An adjusting screw moves the feed block of a crimping applicator along a channel in a lever, and this part holds that screw endways on the lever's left side while leaving it free to turn. The screw has a neck 3.6 mm in diameter and 2.2 mm long between 6.5 mm collars, and goes in from the front together with the block. Taken from the screw's axis, the channel is open from 4 mm below to 12.5 mm above, its floor is 5 mm behind, and the lever is solid from there to 17 mm behind. If the block's lock is left slack, the feed pushes the screw outward with 17 N; the bench is dry, and the yearly need is 1,000.

The screw arrives from the front with collars already on both sides of its neck, so a closed hole could not take it. An open fork can: its slot is 3.9 mm wide, 0.3 mm more than the neck, and each prong still covers 1.3 mm of the collar.

The plate is 2 mm thick in a 2.2 mm neck, which leaves 0.2 mm for free turning. It measures 20.5 × 22.5 mm over all, with one front corner cut off at a slant.

Two M3 screws sit 11 mm behind the fork's axis, in the solid metal behind the channel. A push of 17 N bends the plate there with 17 × 11 / (15.7 × 2² / 6) = 18 MPa, so DC01 is enough. It is a flat outline, laser-cut, tumbled and blackened.

The part in build123d (millimetres):

```python
"""Keeper plate, drawn lying flat: x runs to the back, y up and z towards the lever.

The adjusting screw's axis is at x = 27, y = -74.
"""

from build123d import *

UP = (0, 0, 1)
CLEAR = {3: 3.4, 4: 4.5, 5: 5.5, 6: 6.6}
PLATE_T = 2  # thickness
HOOK_D = 2.5
ADJUSTER_Y = 27
ADJUSTER_Z = -74
ADJUSTER_NECK = 3.6
FORK_Z = (ADJUSTER_Z - ADJUSTER_NECK / 2 - 0.15, ADJUSTER_Z + ADJUSTER_NECK / 2 + 0.15)
KEEPER = [(22, -80.5, 1), (42.5, -80.5, 1), (42.5, -58, 1), (30, -58, 1), (22, -67, 1), (22, FORK_Z[1]),
          (ADJUSTER_Y + 2, FORK_Z[1], 1.9), (ADJUSTER_Y + 2, FORK_Z[0], 1.9), (22, FORK_Z[0])]
KEEPER_SCREWS = [(38, -62.5), (38, ADJUSTER_Z)]


def outline(points):
    """A polygon; the third number of a corner is its radius."""
    with BuildSketch() as sketch:
        Polygon(*[p[:2] for p in points], align=None)
        for x, y, radius in (p for p in points if len(p) == 3):
            fillet(sketch.vertices().sort_by_distance((x, y))[0], radius)
    return sketch.sketch


points = KEEPER
screws = KEEPER_SCREWS
hooks = ()

with BuildPart() as part:
    extrude(outline(points), PLATE_T, dir=UP)
    for place, d in [(p, CLEAR[3]) for p in screws] + [(p, HOOK_D) for p in hooks]:
        with Locations(place):
            Hole(d / 2)

result = part.part
```
